This part hangs a spray nozzle on a fixed stainless pin at the end of a drone's boom, and lets the user swing it by hand. Measured along the pin from the nozzle's centreline:

- Pin: 13.9 mm across. Liquid leaves it all round between -4 and 4 mm. O-rings sit on it at -10 and 9 mm and must slide in unharmed.
- A friction washer, 26 mm across, presses on the inner end at -17 mm; a flat steel washer presses on the outer end at 15 mm.
- Nozzle body: G1/4 male thread, 10 mm long, pointing at the pin. It seals on a flat washer 22 mm across.
- Pressure up to 3.5 bar, with pesticides and fertiliser.
- Wet or dry, it must turn without seizing, and feel smooth in a gloved hand.
- 1,000 a year.

Acetal slides on stainless steel without grease and hardly swells in water, so a close 14 mm bore stays free. At 1,000 a year the part is turned from bar, and the nozzle's side is milled and tapped.

It is an eye 32 mm long, filling the space between the two washers. Chamfers of 0.8 mm at the bore lead the O-rings in.

The thread settles the diameter. It is tapped 11 mm deep for a 10 mm screw, with 3 mm more for the tap's drill, and 2 mm is left before the bore. That puts the sealing flat 23 mm from the axis. A 53 mm round then gives a flat 26 mm wide, enough for the 22 mm washer.

A 6 mm port leads from the bore to the thread, and it lies within the 8 mm band where liquid leaves the pin. The outer O-ring crosses this port as the eye is pushed on, and a sharp edge in the bore could nick it. That edge is therefore rounded to 0.5 mm; the port's mouth, then 7 mm across, still lies within the band. The outer edges are rounded to 8 mm for the hand.

The model, in CadQuery:

```python
"""Nozzle holder. The banjo eye, with a G1/4 port for the nozzle body on its flat at +x.
Built about z, which lies along the pin, with the outer end at +z: HOLDER_X gives the eye's two ends on that axis,
and HOLDER_FLAT the flat's height from it as the nozzle hangs."""

import cadquery as cq

JOURNAL_D = 14
HOLDER_D, HOLDER_X, HOLDER_EDGE, HOLDER_FLAT = 53, (-17, 15), 8, -23
G14 = 13.16
G14_CORE = 11.8
PORT_THREAD_L = 11
HOLDER_PORT = 6
HOLDER_PORT_EDGE = 0.5  # rounds the port's edge in the bore, which the outer O-ring crosses
HOLDER_LEAD = 0.8

# x is reversed to turn the bore's seam away from the port, whose edge is rounded below
end = cq.Plane(origin=(0, 0, HOLDER_X[0]), xDir=(-1, 0, 0), normal=(0, 0, 1))
flat = cq.Workplane(cq.Plane(origin=(-HOLDER_FLAT, 0, 0), xDir=(0, 0, -1), normal=(1, 0, 0)))

part = (
    cq.Workplane(end)
    .circle(HOLDER_D / 2)
    .circle(JOURNAL_D / 2)
    .extrude(HOLDER_X[1] - HOLDER_X[0])
    .edges(cq.selectors.RadiusNthSelector(-1))
    .fillet(HOLDER_EDGE)
    .edges(cq.selectors.RadiusNthSelector(0))
    .chamfer(HOLDER_LEAD)
)
part = (
    part.cut(flat.rect(2 * HOLDER_D, 2 * HOLDER_D).extrude(HOLDER_D))
    .cut(flat.circle(G14 / 2).extrude(-PORT_THREAD_L))
    .cut(flat.circle(G14_CORE / 2).extrude(-PORT_THREAD_L - 3))
    .cut(flat.circle(HOLDER_PORT / 2).extrude(HOLDER_FLAT))
)

result = part.edges("%BSPLINE").edges("<X").fillet(HOLDER_PORT_EDGE)
```
